In the stator of a 380 V inverter-fed motor, this piece keeps the copper wires of one slot away from the steel core. The core is 90 mm long. Measured from the motor's axis, the slot's floor lies at 34.5 mm and is 6.06 mm wide, with 1.5 mm corner radii; the straight sides close in to 3.82 mm at 26 mm, where tooth lips leave a 2 mm mouth. A separate closing piece slides in under the lips and reaches out to 29.5 mm. The coils turn sideways just outside the core's ends. Everything is varnished afterwards, and the winding is to stay below 115 °C. Each motor has 24 slots, which makes 36,000 pieces a year.

Every tenth of a millimetre here is taken from the copper, so the insulation should be thin, tough and able to slide in. Polyester film of 0.25 mm suits the voltage and the 115 °C limit, and costs the slot only 0.5 mm of width.

I die-cut it flat and fold it hot into a channel that follows the floor and both sides. The outer corners have the slot's own 1.5 mm radius, so the film lies against the steel and isn't pinched by the wires.

The sides run right up to the lips at 26 mm. The closing piece can then lap inside them by its full depth and leave no bare steel in sight of the wires. The length is 96 mm, so a 3 mm cuff stands out at each end, where the coils bend over the core's sharp edge and the film would otherwise be cut through.

CAD program (FreeCAD, mm):

```python
"""Slot liner."""

import math

import FreeCAD as App
import Part
from FreeCAD import Vector

CORE_L = 90
SLOTS = 24
TOOTH_W = 3
SLOT_TOP_R = 26
SLOT_FLOOR_R = 34.5
SLOT_ROUND = 1.5
LINER_T = 0.25
LINER_CUFF = 3
LINER_L = CORE_L + 2 * LINER_CUFF


def slot_half_width(r, inset=0):
    """Half the width of a stator slot between parallel teeth."""
    half_pitch = math.radians(180 / SLOTS)
    return r * math.tan(half_pitch) - (TOOTH_W / 2 + inset) / math.cos(half_pitch)


def slot_corners(inset, *radii):
    flank = [(r, slot_half_width(r, inset)) for r in radii]
    return [(r, -y) for r, y in flank] + flank[::-1]


def slot(inset=0, top=SLOT_TOP_R):
    """A stator slot, with its flanks and floor moved in by inset."""
    floor = SLOT_FLOOR_R - inset
    points = [Vector(x, y, 0) for x, y in slot_corners(inset, top, floor)]
    face = Part.Face(Part.makePolygon(points + points[:1]))
    room = face.extrude(Vector(0, 0, LINER_L))
    floor_corners = [
        e for e in room.Edges
        if abs(e.CenterOfMass.x - floor) < 1e-4
        and abs(e.CenterOfMass.z - LINER_L / 2) < 1e-4
    ]
    return room.makeFillet(SLOT_ROUND - inset, floor_corners)


liner = slot().cut(slot(LINER_T))

result = liner
Part.show(result)
```
